A toy animal's two legs swing together through 24 degrees each way, about an upright post. This part joins them and carries what sits above. Datum: pivot axis, underside z 0, mm.

- Post: 6.1 diameter at z 0, 5.8 at z 17.2.
- Legs: at (±17.5, −3), each with a 3.5 boss ending at z 1.8 in a hollow at least 7.6 across, a 3.3 wide notch facing the pivot, and ribs that rest at z 4. Screws 1.7 from below, heads 3.2.
- Drive lever: its sprung ring, 7.65 inside, sits at z 4 to 8.5 with its arm along x. It must drive the legs, let go at about 45 N·mm either way and catch again.
- Head or tail: a barrel from z 8.6 to 17 that swings along by friction on the sleeve and can be turned by hand. The head's bore is about 7.9, with a 7.5 x 1 O-ring at z 16.2; the soft tail's is about 7.8, and 7.3 over the top 2 mm.
- Knocks from falls; runs dry. 200,000 a year.

Legs get wrenched, and this part turns on a plastic post without grease. Nylon flexes before it breaks and slides well, so I mould it in that, parted at the underside.

A beam 3.2 mm wide and 4 high keys into the legs' notches. At each end a 6 mm hub has a socket for the leg's boss, so the boss takes side loads and the screw only holds it down.

The sleeve rises to z 17 with a wall of about 0.77 mm and 0.13 mm of play a side on the post. It tapers slightly with the post, so it draws from the mould. For the lever's ring it has two ribs, 0.25 mm high with 45 degree flanks, set across the arm. Equal flanks make it let go alike both ways. The 45 N·mm is still to be tested.

CAD program (CadQuery, mm):

```python
"""Leg bar. Heights here are 3 more than in the brief: the bar's underside lies at z 3."""

import math
import cadquery as cq

DRAFT = 1.0
LEAD = 0.3  # lead-in chamfers
SCREW_HEAD_D = 3.2
CLEAR_D = 1.9
BOSS_D = 3.5
LUG_T = 1.2
SOLE_Z = 3  # underside of the bar and the legs
NECK_TOP_Z = 20
POST_D, POST_Z, SLEEVE_D, PIVOT_DRAFT = 5.8, 20.2, 7.6, 0.55  # diameters at the top
LEG_ROOT = (17.5, -3)
BAR_W, BAR_T, BAR_HUB_D, SOCKET_Z = 3.2, 4, 6, 4.8  # the last is the floor of the socket for a leg's boss
BAR_Z = SOLE_Z + BAR_T
CLIP_H = 4.5
DETENT, DETENT_FLANK = 0.25, 45  # height and flank angle of the ribs that the drive lever's ring catches on
GUIDE_PLAY = 0.13


def slope(degrees):
    return math.tan(math.radians(degrees))


def turned(profile):
    """An (r, z) profile turned about an upright axis."""
    return cq.Workplane("XZ").polyline(profile).close().revolve(360, (0, 0), (0, 1))


def post_r(z):
    return POST_D / 2 + (POST_Z - z) * slope(PIVOT_DRAFT)


def sleeve_r(z):
    return SLEEVE_D / 2 + (NECK_TOP_Z - z) * slope(PIVOT_DRAFT)


def detents(z0, z1):
    """The two ribs on a leg bar's sleeve. They lie across the drive lever's arm, one under each half of its ring."""
    r = sleeve_r(z0)
    root = 0.15 + (DETENT + 0.4) / slope(DETENT_FLANK)
    rib = (
        cq.Workplane("XY", origin=(0, 0, z0))
        .polyline([(root, r - 0.4), (0.15, r + DETENT), (-0.15, r + DETENT), (-root, r - 0.4)])
        .close()
        .extrude(z1 - z0, taper=PIVOT_DRAFT)
    )
    return rib.union(rib.rotate((0, 0, 0), (0, 0, 1), 180))


def make_leg_bar():
    """The same at both ends of the animal: a beam with a socket for each leg, and a sleeve that carries the drive lever and the head or the tail."""
    (x, y), low, high, r = LEG_ROOT, post_r(SOLE_Z) + GUIDE_PLAY, post_r(NECK_TOP_Z) + GUIDE_PLAY, SLEEVE_D / 2

    beam = cq.Workplane("XY", origin=(0, y, SOLE_Z)).rect(2 * x, BAR_W).extrude(BAR_T, taper=0.6)
    hubs = (
        cq.Workplane("XY", origin=(0, y, SOLE_Z))
        .pushPoints([(x, 0), (-x, 0)])
        .circle(BAR_HUB_D / 2 + BAR_T * slope(0.6))
        .extrude(BAR_T, taper=0.6)
    )
    sleeve = turned([
        (0, SOLE_Z), (sleeve_r(SOLE_Z), SOLE_Z), (r, NECK_TOP_Z - 0.2), (r - 0.2, NECK_TOP_Z), (0, NECK_TOP_Z),
    ])
    bar = beam.union(hubs).union(sleeve).union(detents(SOLE_Z, BAR_Z + CLIP_H))

    # screw head, clearance hole and boss socket, from below
    head_r, clear_r, boss_r = (SCREW_HEAD_D + 0.2) / 2, CLEAR_D / 2, (BOSS_D + 0.1) / 2
    socket = turned([
        (0, 0), (head_r, 0), (head_r, SOCKET_Z - LUG_T), (clear_r, SOCKET_Z - LUG_T), (clear_r, SOCKET_Z),
        (boss_r, SOCKET_Z), (boss_r + (BAR_Z - SOCKET_Z) * slope(DRAFT), BAR_Z), (0, BAR_Z),
    ])
    for side in (1, -1):
        bar = bar.cut(socket.translate((side * x, y, 0)))

    bore = turned([
        (0, NECK_TOP_Z), (high, NECK_TOP_Z), (low, SOLE_Z + LEAD), (low + LEAD, SOLE_Z), (0, SOLE_Z),
    ])
    return bar.cut(bore)


result = make_leg_bar()
```
